- This bolt is the last link between a release ram and a spindle's drawbar. It strikes the drawbar, pushes with up to 42.3 kN, and is set for length on the machine.
- Datum is the ram's end face. The face that pushes must set anywhere from 20 to 50 mm beyond it.
- It screws into a nose threaded M16x1.5 right through, from 6 mm outside the datum to 15 mm inside. Keep 12 mm engaged.
- Behind the nose is a blind bore, Ø22.5, ending 37 mm inside the datum.
- A 5 mm thick locknut on the bolt tightens against the nose and carries the thrust.
- Cleaning air from eight 1 mm holes in the ram must pass down through it into the drawbar.
- Yearly need: 1,500.

The two ends of the setting range fix the lengths. At 20 mm, nose and locknut leave 9 mm for the head, so the head is 8 mm. At 50 mm, 12 mm of engagement needs a shank of 50 - 8 + 6 = 48 mm. At the 20 mm setting, that shank ends 36 mm inside the ram, 1 mm short of the bore's floor.

The relief under the head is only 1.5 mm wide, so that 4.5 mm of the locknut's thread still bears at the shortest setting. The bolt's thread then sees about 277 MPa in shear. The relief, Ø13.8 round a 5 mm bore, carries 42,300 / 130 = 325 MPa. Both call for quenched and tempered 42CrMo4.

The 5 mm bore has three times the area of the eight air holes, so it does not choke them. I turn the bolt from 19.05 mm hexagon bar, which gives the spanner flats for nothing, and induction harden the striking face.

The part in OpenSCAD (millimetres):

```openscad
// Push bolt. z = 0 is the underside of the head, not the ram's end face;
// the shank points up, into the ram, and the striking face is at z = -8.

$fn = 96;

LEAD_IN = 1;
RELIEF_DEPTH = 1.1;
BOLT_D = 16;
BOLT_L = 48;
BOLT_HEAD = 8;
BOLT_BORE = 5;
BOLT_RELIEF = 1.5;  // short, as the locknut bears the thrust at every setting
BOLT_AF = 19.05;
eps = 0.01;

// A hexagon whose corners are chamfered at 30 degrees.
module hexagon(flats, z, h) {
    r = 0.475 * flats;
    drop = 0.125 * flats * tan(30);
    intersection() {
        translate([0, 0, z])
            linear_extrude(h)
                circle(r = flats / 2 / cos(30), $fn = 6);
        rotate_extrude()
            polygon([
                [0, z], [r, z], [0.6 * flats, z + drop],
                [0.6 * flats, z + h - drop], [r, z + h], [0, z + h]
            ]);
    }
}

// The shank, with a relief groove under the head and a lead-in at the tip.
module shank() {
    r = BOLT_D / 2;
    root = r - RELIEF_DEPTH;
    rotate_extrude()
        polygon([
            [0, -eps], [root, -eps], [root, BOLT_RELIEF], [r, BOLT_RELIEF],
            [r, BOLT_L - LEAD_IN], [r - LEAD_IN, BOLT_L], [0, BOLT_L]
        ]);
}

difference() {
    union() {
        shank();
        hexagon(BOLT_AF, -BOLT_HEAD, BOLT_HEAD);
    }
    translate([0, 0, -BOLT_HEAD - eps])
        cylinder(d = BOLT_BORE, h = BOLT_HEAD + BOLT_L + 2 * eps);
}
```
